Each leg of a drone ends in a foot that spreads the landing load into a foam sole. Heights are from the ground; distances along the leg start where its axis meets the ground.
- Leg: 20 mm carbon tube, 16 mm inside, leaning 7.5° inward at the top. Its end is 17 mm along the axis. A 3 mm hole runs through it at 31 mm, in the plane of the lean.
- Sole: foam pad, 60 x 42 mm and 10 mm thick, long side in the plane of the lean, bonded underneath. It must lie flat on the ground.
- Landing load: 1.8 kN at the peak.
- The foot must not snag in grass or pull off the leg.
- Mud and water; 240 a year.

The leg leans but the sole must lie flat, so the foot is a wedge. I mill it square to the leg first, then cut the underside on an angle plate at 7.5°. The slab is about 5 mm thick at the inboard edge and 13 mm at the outboard one.

Its outline is 64 x 46 mm, which leaves a border of 1 to 3.6 mm round the sole. The corners are rounded at 9 mm and the top edge has a 3 mm chamfer, so grass slides off.

Spread over the sole, 1.8 kN is about 0.73 MPa. The slab overhangs the boss by 18.5 mm, and at 7 mm thickness this bends it to some 15 MPa, which is low for 6061.

A 27 mm boss gives the tube a socket 24 mm deep. Glue and a 3 mm cross pin hold it. The tube lands on solid metal, so the pin does not carry the landing.

CAD program (build123d, mm):

```python
"""Foot, drawn with its leg upright: z runs along the leg from where its axis meets the ground, x points outboard, and the ground lies tilted by SPLAY."""

from build123d import *

LEAD_IN = 0.5
SLIP = 0.1  # play of a tube in its socket
SPLAY = 7.5
LEG_D = 20
SOCKET_BORE = LEG_D + SLIP
FOOT, FOOT_R, FOOT_TOP, FOOT_CHAMFER, FOOT_BOSS, FOOT_BOSS_D, FOOT_PIN = (64, 46), 9, 19, 3, 41, 27, 31
SOLE_T = 10  # cellular polyurethane, which gives 4 in a landing at 0.7 m/s
LEG_FROM = 17
PIN_D = 3


def facing(point, way):
    """A place whose z axis points along way, out of the face that a hole enters."""
    return Location(Plane(origin=point, z_dir=way))


OUT = (1, 0, 0)
LEAN = Rot(0, -SPLAY, 0)
SOLE = LEAN.inverse() * Pos(0, 0, SOLE_T)


def turned(points):
    return Solid.revolve(Face(Wire.make_polygon([(r, 0, z) for r, z in points])), 360, Axis.Z)


def cut(places, points):
    with Locations(*places):
        add(turned(points), mode=Mode.SUBTRACT)


def drill(places, d, depth, above=0):
    cut(places, [(0, above), (d / 2, above), (d / 2, -depth), (0, -depth)])


def socket(places, d, depth):
    """Flat-bottomed bore with a lead-in."""
    cut(places, [(0, 0), (d / 2 + LEAD_IN, 0), (d / 2, -LEAD_IN), (d / 2, -depth), (0, -depth)])


ON_FLOOR = (Align.CENTER, Align.CENTER, Align.MIN)


def foot_outline(inset=0):
    with BuildSketch() as outline:
        RectangleRounded(FOOT[0] - 2 * inset, FOOT[1] - 2 * inset, FOOT_R - inset)
    return outline.sketch


FOOT_PIN_HOLE = facing((FOOT_BOSS_D / 2, 0, FOOT_PIN), OUT)

with BuildPart() as foot:
    extrude(Pos(0, 0, FOOT_TOP) * foot_outline(), -2 * FOOT_TOP)
    chamfer(foot.edges().group_by(Axis.Z)[-1], FOOT_CHAMFER)
    split(bisect_by=Plane(SOLE), keep=Keep.TOP)
    with Locations((0, 0, FOOT_TOP)):
        Cylinder(FOOT_BOSS_D / 2, FOOT_BOSS - FOOT_TOP, align=ON_FLOOR)
    socket([Pos(0, 0, FOOT_BOSS)], SOCKET_BORE, FOOT_BOSS - LEG_FROM)
    drill([FOOT_PIN_HOLE], PIN_D, FOOT_BOSS_D)

result = foot.part
```
